A rigid brace lies on the front of a wearer's shin, and low down it needs a soft pad on each side of the bone's crest. Please design one pad that serves both sides.

The seats are concave faces inside the brace, curved about a vertical axis. One has a radius of 84.75 mm, the other 91.75 mm. Each spans 20 degrees of arc and is 28 mm high. Keep clear of the first 5 degrees next to the crest, where the bone is tender.

Each pad is pressed square to its face with about 23 N at every step and 65 N at worst. Up to 5 mm is free between brace and leg. It is worn over thin clothing, with sweat. We need 40 a year.

The pad must spread 23 N per step over the shin and fit two slightly different curves. I cut it from foam sheet and curve it warm, so it lies on its seat without pulling at the glue.

It is formed to 84.75 mm, the tighter seat. Over its length the other seat differs by only about 0.04 mm, which the foam takes up, so one piece serves both sides.

It covers 13 degrees, or 19.2 mm along the seat, out of the 15 degrees left beside the crest. It is 22 mm high, which leaves 3 mm of brace above and below. The pressure is then 23 / (19.2 x 22) = 0.054 MPa at each step and 0.15 MPa at worst.

The foam is 3 mm thick, within the 5 mm free. The ends are cut square to the curve.

The part in CadQuery (millimetres):

```python
"""Lower pad, built lying down: y runs along the brief's vertical and z from the glued face toward the leg. The origin is on the glued face, at mid-height of the end next to the crest."""

import math
import cadquery as cq


def polar(r, angle):
    return r * math.cos(math.radians(angle)), r * math.sin(math.radians(angle))


BEAM_DEEP = 9
CUFF_ARCS = [(38, 28), (125, 20), (44, 42)]  # radius and angle of the arcs from the crest round one side of the brace's wider upper end; the second's radius, times LOWER_SCALE and less BEAM_DEEP, is that of the tighter seat
LOWER_SCALE = 0.75
PAD_T = 3
LOWER_PAD_W = 22
LOWER_PAD_ON = (6.5, 13)

radius = CUFF_ARCS[1][0] * LOWER_SCALE - BEAM_DEEP
angle = LOWER_PAD_ON[1]
width = LOWER_PAD_W


def seat_point(turn, inward=0):
    """The point at an angle along the seat's arc, moved inward from the glued face."""
    x, y = polar(radius - inward, turn - 90)
    return x, y + radius


result = (
    cq.Workplane("XZ")
    .moveTo(*seat_point(0))
    .threePointArc(seat_point(angle / 2), seat_point(angle))
    .lineTo(*seat_point(angle, PAD_T))
    .threePointArc(seat_point(angle / 2, PAD_T), seat_point(0, PAD_T))
    .close()
    .extrude(width / 2, both=True)
)
```
